Small wings at the ends of a stabiliser bar steady a helicopter's rotor, turning with it at 1,500 rpm. Each needs at least 60 cm² of symmetric wing, starts 258 mm from the rotor's axis and may reach out to 420 mm. The bar is a 4 mm rod with an M4 thread that extends 24 mm into the paddle; it must be possible to screw the paddle in and out for balancing, and a lock nut then bears on its inner end. Outdoor use, and 40 a year.

At 1,500 rpm a paddle's own mass is its main load. This one is 126 mm long with a 56 mm chord, 70 cm², and weighs about 37 g. It pulls with 0.037 × 0.32 × 157² = 290 N.

Threads cut in nylon would wear as the paddle is set, so a hole across the paddle, 8.2 mm wide and 15 mm from its root, takes a metal cross nut. The pull spreads over about 44 mm² of nylon, or 7 MPa, with 10.9 mm of solid material between nut and root.

The bar's 4.2 mm hole lies at 30% of the chord, where the section is thickest. There 8 mm of thickness leaves 1.9 mm of wall above and below. The outer 16 mm taper to a thin, narrower tip. Forty a year don't pay for a mould, and sintered PA12 gives wing and both holes in one step.

CAD program (build123d, mm):

```python
"""Paddle. Its span lies along y, its nose toward +x. Its root is at y = 0, 258 mm from the rotor's axis, and the bar's axis is the y axis."""

import math
from build123d import *

SINTERED_BOND = 0.4
FLYBAR_D = 4
PADDLE_SPAN = 126
PADDLE_CHORD = 56
PADDLE_T = 8
PADDLE_GRIP = 24
PADDLE_NUT, PADDLE_NUT_Y = (7.8, 7.4), 15  # a cross nut in each paddle takes its 300 N
X, Y, Z = Vector(1, 0, 0), Vector(0, 1, 0), Vector(0, 0, 1)
ON = (Align.CENTER, Align.CENTER, Align.MIN)
CUT = Mode.SUBTRACT


def plane(origin, z=Z, x=None):
    z = Vector(z).normalized()
    x = Vector(x) if x is not None else Y if abs(z.X) > 0.9 else X
    return Plane(Vector(origin), x_dir=x - z * x.dot(z), z_dir=z)


def peg(start, way, d, length, mode=Mode.ADD):
    with Locations(plane(start, way)):
        Cylinder(d / 2, length, align=ON, mode=mode)


def hole(start, way, d, depth):
    peg(start, way, d, depth, CUT)


def foil(t):
    """Half thickness of a four-digit aerofoil of thickness 1, at t of its chord."""
    return 5 * (0.2969 * math.sqrt(t) - 0.126 * t - 0.3516 * t ** 2 + 0.2843 * t ** 3 - 0.1036 * t ** 4)


FOIL_STATIONS = (0, 0.012, 0.05, 0.12, 0.22, 0.35, 0.5, 0.65, 0.8, 0.92, 1)


def aerofoil(on, nose, tail, thick, edge=1.0):
    """A symmetric section on a plane, from nose to tail along its x, with a blunt trailing edge."""
    top = [(nose + (tail - nose) * t, (thick - 0.3 * edge) * foil(t) + edge * t / 2) for t in FOIL_STATIONS]
    points = [on.from_local_coords(p) for p in top[:0:-1] + [(u, -v) for u, v in top]]
    return Wire([Edge.make_spline(points, parameters=list(range(len(points)))), Edge.make_line(points[-1], points[0])])


nose, tail = 0.3 * PADDLE_CHORD, -0.7 * PADDLE_CHORD
rows = [(0, nose, tail, PADDLE_T), (PADDLE_SPAN - 16, nose, tail, PADDLE_T), (PADDLE_SPAN - 6, nose - 2, tail + 4, PADDLE_T - 1), (PADDLE_SPAN, nose - 7, tail + 14, PADDLE_T - 4)]
with BuildPart() as paddle:
    add(Solid.make_loft([aerofoil(plane((0, y, 0), Y), a, b, t) for y, a, b, t in rows], ruled=True))
    hole((0, 0, 0), Y, FLYBAR_D + 0.2, PADDLE_GRIP + 2)
    hole((0, PADDLE_NUT_Y, -PADDLE_T), Z, PADDLE_NUT[0] + SINTERED_BOND, 2 * PADDLE_T)

result = paddle.part
```
